Children hold a toy's remote control by its handle, and this part gives the right side of the handle (x negative) a soft hold that doesn't slip or come off in play. With x from the middle, y back from the shells' seam and z from the foot, the handle is 46 mm wide at z = 28, with a hard wall 1.5 thick and two holes of 3.2 mm in the seam at z = 17 and 39, open to a hollow inside. It has to stay clear of a round key 10.4 across at x = 0, z = 42 on the front and of a battery door at the back that begins at x = -17, y = 16.7; a year's need is 100,000.

A soft skin that follows the handle is enough, so the grip is 1.65 mm of thermoplastic elastomer. It can be injection moulded like the hard parts and is pliable enough to be pushed into place. Four grooves, 2.8 wide, run across it and leave 1.0 mm at their floors. They give the fingers edges to hold.

Two studs put it in its place, and glue keeps it there. Each is 3.0 across, for the 3.2 hole, and ends in a barb 4.4 across with a tapered tip. The barb squeezes through and opens behind the wall. Its shoulder lies 1.9 below the handle's surface, so the 1.5 wall has 0.4 to spare. The grip goes on after the shells are closed.

The studs alone don't keep it on in play. A child can lift an unglued edge, and the 90 N with which EN 71-1 pulls at such a part then comes on one stud. Over its 7.1 mm² that is 12.7 MPa, where a soft elastomer tears at 5 to 10, and the barb slips out sooner. So the whole underside is also glued to the handle. Over its roughly 1,000 mm² the same 90 N is 0.09 MPa, where glue on a primed elastomer bears 1 or more. Glue peels far more easily than it pulls off, so it runs right out to the edges, and none can be lifted. The 0.05 left between grip and handle takes the glue, a cyanoacrylate, over a primer that suits the elastomer, and the grip is pressed down until it sets. Grades of elastomer differ in how well they take glue, so the first glued grips have to be pulled to check the bond. Once a grip is glued across the seam, the shells can't be opened.

The patch covers roughly z = 5 to 51. In front it reaches in to about x = -10.5 and curves away from the key. At the back it ends at y = 7.5, well short of the door.

The model, in FreeCAD:

```python
"""Right grip."""

import math
import FreeCAD as App
import Part
from FreeCAD import Vector

UPRIGHT = App.Placement(Vector(0, 0, 0), App.Rotation(Vector(1, 1, 1), 240))  # X to Z, Y to X, Z to Y
# rows: z, x from and to, y from and to, fullness
REMOTE = [(-0.15, -21.5, 21.5, -8.7, 13, 3.2), (28, -23, 23, -9, 14, 3.2), (44, -21, 21, -9, 14, 3.2), (51, -20.7, 20.7, -9, 14, 3.2), (57, -25.5, 25.5, -9, 14, 3.3), (66, -30.3, 30.3, -9, 14, 3.4),
          (77, -32, 32, -9, 14, 3.4), (88, -30.3, 30.3, -9, 13.5, 3.3), (97, -25, 25, -8.3, 11.5, 3), (103.6, -15, 15, -5, 6, 2.5)]
GRIP = [(19.5, 50), (13, 41), (10.5, 28), (12.5, 15), (19, 6)]
GRIP_STUDS = (17, 39)


def spline(points, ways):
    """A smooth cubic through points at parameters 0, 1, 2..., with the derivatives ways at its two ends."""
    second, last_but_one = points[0] + ways[0] * (1 / 3), points[-1] - ways[1] * (1 / 3)
    sums = [p * 6 for p in points[1:-1]]
    sums[0] = sums[0] - second * 1.5
    sums[-1] = sums[-1] - last_but_one * 1.5
    sizes = [3.5] + [4.0] * (len(sums) - 2) + [3.5]
    for i in range(1, len(sums)):
        sums[i] = sums[i] - sums[i - 1] * (1 / sizes[i - 1])
        sizes[i] -= 1 / sizes[i - 1]
    inner = [sums[-1] * (1 / sizes[-1])]  # from the last to the first
    for i in range(len(sums) - 2, -1, -1):
        inner.append((sums[i] - inner[-1]) * (1 / sizes[i]))
    poles = [points[0], second, *reversed(inner), last_but_one, points[-1]]
    line = Part.BSplineCurve()
    line.buildFromPolesMultsKnots(poles, [4] + [1] * len(sums) + [4], [float(k) for k in range(len(points))], False, 3)
    return line.toShape()


def section(x, y0, y1, z0, z1, n, mid, side):
    """The outline across X at x: y0 to y1 wide at height mid, z0 to z1 high. n: fullness (2 is an ellipse). Both halves lean in by their draft."""
    y, half, edges = (y0 + y1) / 2, (y1 - y0) / 2, []
    power = 2 / n
    for high in (z1 - mid,) if side else (z1 - mid, z0 - mid):
        lean, turn, fine = 0.026 * abs(high), math.copysign(1, high), []
        for k in range(201):
            c, s = turn * math.cos(k * math.pi / 200), math.sin(k * math.pi / 200) * (0 < k < 200)
            fine.append(Vector(x, y + (half - lean * s ** power) * math.copysign(abs(c) ** power, c), mid + high * s ** power))
        run = [0]
        for a, b in zip(fine, fine[1:]):
            run.append(run[-1] + (b - a).Length)
        points, i = [fine[0]], 0
        for k in range(1, 16):
            s = run[-1] * k / 16
            while run[i + 1] <= s:
                i += 1
            points.append(fine[i] + (fine[i + 1] - fine[i]) * ((s - run[i]) / (run[i + 1] - run[i])))
        points.append(fine[-1])
        ways = [Vector(0, -turn * lean, way * high).normalize() * (run[-1] / 16) for way in (1, -1)]
        edges.append(spline(points, ways))
    if side:
        edges.append(Part.LineSegment(Vector(x, y0, mid), Vector(x, y1, mid)).toShape())
    return Part.Wire(edges)


def rounded(row, depth):
    """Rows that close the start over depth: flat, with an edge of that radius."""
    x, y0, y1, z0, z1, fullness = row
    out = []
    for f in (0.15, 0.3, 0.4, 0.5, 0.6, 0.7, 0.8, 0.87, 0.93, 0.97, 0.99, 1):
        edge = depth * (1 - f)
        out.append((x + depth * (1 - math.sqrt(1 - f * f)), y0 + edge, y1 - edge, z0 + edge, z1 - edge, fullness))
    return out


def even(rows, count):
    """Rows at even steps, on curves that pass through the given ones and never overshoot them."""
    steps = [math.hypot(b[0] - a[0], max(abs(v - u) for u, v in zip(a[1:5], b[1:5]))) for a, b in zip(rows, rows[1:])]
    rates = [[(v - u) / h for u, v in zip(a, b)] for a, b, h in zip(rows, rows[1:], steps)]
    slopes = [rates[0], *([2 * p * q / (p + q) if p * q > 0 else 0 for p, q in zip(a, b)] for a, b in zip(rates, rates[1:])), rates[-1]]
    out = []
    for i in range(count):
        s, k = i * sum(steps) / (count - 1), 0
        while k < len(steps) - 1 and s > steps[k]:
            s, k = s - steps[k], k + 1
        t, h = s / steps[k], steps[k]
        out.append([(1 + 2 * t) * (1 - t) ** 2 * a + t * (1 - t) ** 2 * h * p + t * t * (3 - 2 * t) * b + t * t * (t - 1) * h * q for a, b, p, q in zip(rows[k], rows[k + 1], slopes[k], slopes[k + 1])])
    return out


def remote_skin(wall, side=0, count=30):
    """A smooth solid through the rows of the remote, parted at y = 0.
    wall: so far inside the skin (outside, if negative). side: 1 gives the upper half only, a little past the parting."""
    rows, wires = even(rounded(REMOTE[0], 4) + REMOTE[1:], count), []
    for k, row in enumerate(rows):
        a, b = rows[max(k - 1, 0)], rows[min(k + 1, count - 1)]
        leans = [math.atan2((b[i] - a[i]) * (-1) ** i, b[0] - a[0]) for i in range(1, 5)]
        along = wall * math.sin(sum(leans) / 4)
        sizes = [row[i] - (-1) ** i * (wall - along * math.sin(t)) / math.cos(t) for i, t in enumerate(leans, 1)]
        wires.append(section(row[0] + along, *sizes, row[5], -side * (0.3 + 0.05 * wall), side))
    return Part.makeLoft(wires, True, False, False, 8).transformed(UPRIGHT.toMatrix())


def curve(points, y):
    """A smooth closed outline through (x, z) points, at y."""
    line = Part.BSplineCurve()
    line.interpolate([Vector(x, y, z) for x, z in points], PeriodicFlag=True)
    spots = line.toShape().discretize(Number=33)[:-1]
    smooth = Part.BSplineCurve()
    smooth.interpolate(spots, PeriodicFlag=True)
    return Part.Face(Part.Wire([smooth.toShape()]))


def slot(x0, x1, z, width, y):
    """A slot along X with round ends about x0 and x1, at y."""
    r = width / 2
    return Part.Face(Part.Wire([
        Part.LineSegment(Vector(x0, y, z - r), Vector(x1, y, z - r)).toShape(),
        Part.Arc(Vector(x1, y, z - r), Vector(x1 + r, y, z), Vector(x1, y, z + r)).toShape(),
        Part.LineSegment(Vector(x1, y, z + r), Vector(x0, y, z + r)).toShape(),
        Part.Arc(Vector(x0, y, z + r), Vector(x0 - r, y, z), Vector(x0, y, z - r)).toShape(),
    ]))


def grip_patch(back=7.5):
    """The part of the handle that a grip covers: far round the front, short of the door at the back."""
    return curve([(30, 3), (40, 28), (30, 53), *GRIP], -20).extrude(Vector(0, back + 20, 0))


def make_left_grip():
    """Soft and grooved; its two barbed studs are pushed through holes in the seam."""
    grooves = [slot(16, 30, z, 2.8, -20).extrude(Vector(0, 40, 0)) for z in (15, 23.5, 32, 40.5)]
    grip = remote_skin(-1.7).common(grip_patch())
    floor = remote_skin(-1.05)
    for groove in grooves:
        grip = grip.cut(groove.cut(floor))
    grip = grip.cut(remote_skin(-0.05))  # leaves room for glue under the whole grip
    half = remote_skin(0, 1)
    out = Vector(1, 0, 0)
    for z in GRIP_STUDS:
        skin = max(v.X for v in half.common(Part.makeBox(40, 0.2, 0.2, Vector(0, 0, z - 0.1))).Vertexes)
        barb = Part.makeCone(1.6, 2.2, 1.1, Vector(skin - 3, 0, z), out)
        stem = Part.makeCylinder(1.5, 2.6, Vector(skin - 1.9, 0, z), out)
        grip = grip.fuse(barb.fuse(stem))
    return grip.removeSplitter()


result = make_left_grip().mirror(Vector(0, 0, 0), Vector(1, 0, 0))
Part.show(result)
```
